Where a drone's right tail boom ends, one part must join boom, tail fin and tailplane, and pass on about 8 N of tail lift at top speed. Measured from the boom's rear end and the underside of its full depth, the boom is 6 mm thick and 31 mm deep up to 98 mm ahead of the end, then narrows to a tongue between heights 8 and 18 for the last 68 mm; its top slopes down from 92 to 80 mm ahead. The fin is of 5 mm foam, leans 12° outward and starts at height 20, from 84 mm ahead to 4.5 mm behind; ahead of this foot it starts at height 33, and behind it at height 11. The tailplane, also of 5 mm foam, meets the boom's inner side at heights 11 to 16, from 82 mm ahead to 4 mm behind. It works outdoors, and 200 are needed a year.

Three thin plates meet here at odd angles, and butt joints would have almost no glue area. A shoe that wraps the boom gives each plate a pocket. Nylon powder printing makes the closed pocket and the leaning groove in one piece without support.

- The shoe is about 132 mm long and holds 30 mm of the boom's full depth, so the load enters before the boom narrows.
- Walls are 1 mm, and 4 mm at the rear end, with 0.2 mm round the boom for glue. Mass this far aft has to be balanced in the nose.
- The fin stands in a groove 5 mm deep that sets its 12° lean without a jig. At the groove's front end the boom's sloping top reaches about 2 mm into the fin's lower corner, so a fin with a square corner does not seat. The fin's designer is asked to cut 5 mm off that corner at 45°. The groove's floor rises to suit, which leaves a 1 mm wall between fin and boom.
- Two lips reach 4 mm over and under the tailplane, so its lift bears on plastic as well as on glue.
- A 4 mm hole in the rear end lets out loose powder, and later spare glue. The fin hangs 0.2 mm behind it and covers about 70% of it, so the rest must be kept clear until the boom is glued in.

The model, in CadQuery:

```python
"""Right tail socket, in the aircraft's coordinates: x along the span (the right side lies at -x), y aft, z up.

The boom's rear end lies at y = 538, and the underside of its full depth at z = 30.
"""

import math
import cadquery as cq

CHORD_Z = 44  # the wing's chord plane, 1 mm above the middle of the boom's tongue
BODY_HALF = 128
BOOM_T = 6
FIN_T = 5
BOOM_X = BODY_HALF + BOOM_T / 2
RIB_X = BODY_HALF + BOOM_T
BOOM_Z, BOOM_END_Y = (30, 61), 538
BOOM_END = [(440, 30), (470, 38), (BOOM_END_Y, 38), (BOOM_END_Y, 48), (458, 48), (446, 61)]  # inside the tail socket
SOCKET_Y, SOCKET_WALL, SOCKET_LIP, GLUE_GAP = 410, 1, 4, 0.2
TAIL_LEAD_Y, ELEVATOR_Y, TAIL_END_Y = 456, 542, 581
TAIL_T = 5
TAIL_TOP_Z = 46
TAIL_HALF = BODY_HALF - GLUE_GAP - SOCKET_WALL
FIN_CANT, FIN_ROOT, FIN_GROOVE = 12, (130.6, 50), 5
FIN_CORNER = 5  # cut off the fin's lower front corner at 45 degrees, to clear the boom's sloping top
TAIL_FIN = [(454, 0), (ELEVATOR_Y + 0.5, 0), (ELEVATOR_Y + 0.5, -9), (TAIL_END_Y, -4), (558, 48), (469, 48), (437, 16), (437, 13.2), (454, 13.2)]  # y, height above its root


def block(x0, x1, y0, y1, z0, z1):
    return cq.Workplane("XY", origin=(x0, y0, z0)).box(x1 - x0, y1 - y0, z1 - z0, centered=False)


def side_prism(points, x0, x1):
    """An outline in y and z drawn out from x0 to x1."""
    return cq.Workplane("YZ", origin=(x0, 0, 0)).polyline(points).close().extrude(x1 - x0)


def fin_plane():
    lean = math.radians(FIN_CANT)
    return cq.Plane(origin=(FIN_ROOT[0], 0, FIN_ROOT[1]), xDir=(0, 1, 0), normal=(math.cos(lean), 0, -math.sin(lean)))


def make_left_tail_socket():
    """A shoe on the boom's end, with a leaning groove for the fin and two lips for the tailplane."""
    grow, top = GLUE_GAP + SOCKET_WALL, FIN_ROOT[1] + FIN_GROOVE
    step, end = TAIL_FIN[0][0] - GLUE_GAP, TAIL_FIN[1][0] - GLUE_GAP
    outline = [(SOCKET_Y, BOOM_Z[0] - grow), *((y, z - grow) for y, z in BOOM_END[:2]), (end, BOOM_END[2][1] - grow), (end, top), (step, top), (step, BOOM_Z[1] + grow),
               (SOCKET_Y, BOOM_Z[1] + grow)]
    boom = (
        cq.Workplane("YZ", origin=(BOOM_X, 0, 0))
        .polyline([(SOCKET_Y - 5, BOOM_Z[0]), *BOOM_END, (SOCKET_Y - 5, BOOM_Z[1])])
        .close()
        .offset2D(GLUE_GAP, "intersection")
        .extrude(BOOM_T / 2 + GLUE_GAP, both=True)
    )
    groove = (  # the groove's floor rises at its front, over the boom's pocket
        cq.Workplane(fin_plane())
        .workplane(offset=-FIN_T / 2 - 0.05)
        .polyline([(step + FIN_CORNER, 0), (TAIL_END_Y, 0), (TAIL_END_Y, 2 * FIN_GROOVE), (step, 2 * FIN_GROOVE), (step, FIN_CORNER)])
        .close()
        .extrude(FIN_T + 0.1)
    )
    vent = (  # lets powder and spare glue out
        cq.Workplane("XZ", origin=(BOOM_X, end, CHORD_Z - 1))
        .circle(2)
        .extrude(end - BOOM_END_Y + 1)
    )
    return (
        side_prism(outline, BODY_HALF - grow, RIB_X + grow)
        .union(block(TAIL_HALF - SOCKET_LIP, TAIL_HALF + 0.5, TAIL_LEAD_Y - SOCKET_WALL, end, TAIL_TOP_Z - TAIL_T - SOCKET_WALL, TAIL_TOP_Z + grow))
        .cut(block(0, TAIL_HALF, TAIL_LEAD_Y, TAIL_END_Y, TAIL_TOP_Z - TAIL_T, TAIL_TOP_Z + GLUE_GAP))
        .cut(boom)
        .cut(groove)
        .cut(vent)
    )


piece = make_left_tail_socket()

result = piece.mirror("YZ")
```
